A robot's left forearm sits outboard of its elbow servo, and this part bridges the gap between the two.

Coordinates: x from the elbow axis toward the hand, y upward with the forearm level, depth outward from the face of the servo holder's post.

- Post face: x 21.5 to 46, y -12.5 to 3. A block stands 4 proud of it, x 24 to 43.5, y -10 to 0.5 at its root, and 0.4 smaller on every side at its top. Two pilots for 2.9 mm screws lie at (28, -5) and (39.5, -5).
- Forearm housing: its flat inner face lies at depth 16. It has 3.2 mm holes at (-5, -3) and (9, -24) and is fitted from outside, after this part.
- The elbow fork turns on a small bearing at the elbow axis; the head of the screw that holds this bearing ends 1.3 short of the post face's plane.
- Torque about the elbow: 1.0 N m at stall.
- Keep it light; the arm's servos lift it. 10 a year.

The job is to carry torque across 16 mm with little weight. A flat plate of sintered PA12, 16 mm thick, does it, with two large openings cut right through where no screw or seat needs material.

The holder's tapered block fits a matching pocket in the inner face. The pocket's walls take the elbow's torque, so the screws only clamp, and the taper guides the part on. The two clamping screws go in from outside. Their heads are sunk to leave 3 mm of material between head and block, well below the housing's face.

The housing's screws come afterwards, from outside, into 2.3 mm pilots that run through the full thickness. The inner face stays flat in the plane of the post face, so the screw head at the elbow keeps its 1.3 mm.

The model, in build123d:

```python
"""Forearm spacer left: drawn as the right one, then mirrored. The post's face lies at z = -32, and outward is -z."""

from build123d import *

PILOT = 2.3
CLEAR = 3.2
HEAD_ROOM = 6.2  # counterbore for a 2.9 or M3 head
SPACER_Z = (32, 48)
BRIDGE_SCREWS = [(28, -5), (39.5, -5)]
BRIDGE_SPIGOT, SPIGOT_H, SPIGOT_TAPER = ((24, 43.5), (-10, 0.5)), 4, 0.4  # carries the elbow's torque
HOUSING_SCREWS = [(-5, -3), (9, -24)]
SPACER = [(-19, -29), (13, -29), (22, -13), (46, -13), (46, 4), (20, 22), (4, 22), (-2, 8), (-19, -15)]
ADD, CUT = Mode.ADD, Mode.SUBTRACT
ON_FLOOR = (Align.CENTER, Align.CENTER, Align.MIN)
X, Y, Z = Vector(1, 0, 0), Vector(0, 1, 0), Vector(0, 0, 1)


def oblong(x, y):
    return [(x[0], y[0]), (x[1], y[0]), (x[1], y[1]), (x[0], y[1])]


def inset(outline, by):
    """An anticlockwise outline with every side moved inward."""
    moved = []
    for before, here, after in zip(outline[-1:] + outline[:-1], outline, outline[1:] + outline[:1]):
        a, b = (Z.cross(Vector(q) - Vector(p)).normalized() for p, q in ((before, here), (here, after)))
        corner = Vector(here) + (a + b) * (by / (1 + a.dot(b)))
        moved.append((corner.X, corner.Y))
    return moved


def rod(d, axis, span, at=(0, 0), mode=ADD, end_d=None):
    """A cylinder or cone along x, y or z; at gives its other two coordinates."""
    start = Vector(*at[: "xyz".index(axis)], span[0], *at["xyz".index(axis) :])
    with Locations(Plane(start, z_dir={"x": X, "y": Y, "z": Z}[axis] * (span[1] - span[0]))):
        if end_d is None:
            Cylinder(d / 2, abs(span[1] - span[0]), align=ON_FLOOR, mode=mode)
        else:
            Cone(d / 2, end_d / 2, abs(span[1] - span[0]), align=ON_FLOOR, mode=mode)


def holes(d, axis, span, *points):
    for at in points or [(0, 0)]:
        rod(d, axis, span, at, CUT)


def profile(axis, level, outline, r=0):
    plane = {"x": Plane.YZ.offset(level), "y": Plane.XZ.offset(-level), "z": Plane.XY.offset(level)}[axis]
    with BuildSketch(plane) as face:
        Polygon(*outline, align=None)
        if r:
            fillet(face.vertices(), r)
    return face.sketch


def prism(axis, span, outline, mode=ADD, r=0):
    extrude(profile(axis, span[0], outline, r), amount=span[1] - span[0], dir={"x": X, "y": Y, "z": Z}[axis], mode=mode)


def facets(axis, rows, mode=ADD, r=0, ruled=True):
    """A faceted body through outlines that stand across an axis."""
    loft([profile(axis, level, outline, r) for level, outline in rows], ruled=ruled, mode=mode)


def bridge_spigot(mode):
    root = oblong(*BRIDGE_SPIGOT)
    facets("z", [(SPACER_Z[0], root), (SPACER_Z[0] + SPIGOT_H, inset(root, SPIGOT_TAPER))], mode)


def make_forearm_spacer_right():
    with BuildPart() as spacer:
        prism("z", SPACER_Z, SPACER, r=2)
        prism("z", SPACER_Z, [(1, -5), (20, -5), (21, 5), (33, 5), (18, 17), (7, 17)], CUT, r=1.5)
        prism("z", SPACER_Z, [(-16, -26), (3, -26), (5, -18), (14, -18), (19, -9), (-9, -9), (-16, -16)], CUT, r=1.5)
        bridge_spigot(CUT)
        holes(CLEAR, "z", SPACER_Z, *BRIDGE_SCREWS)
        holes(HEAD_ROOM, "z", (SPACER_Z[0] + SPIGOT_H + 3, SPACER_Z[1]), *BRIDGE_SCREWS)
        holes(PILOT, "z", SPACER_Z, *HOUSING_SCREWS)
    return spacer.part


part = make_forearm_spacer_right()
plane = Plane.XY

with BuildPart() as other_hand:
    mirror(part, about=plane)

result = other_hand.part
```
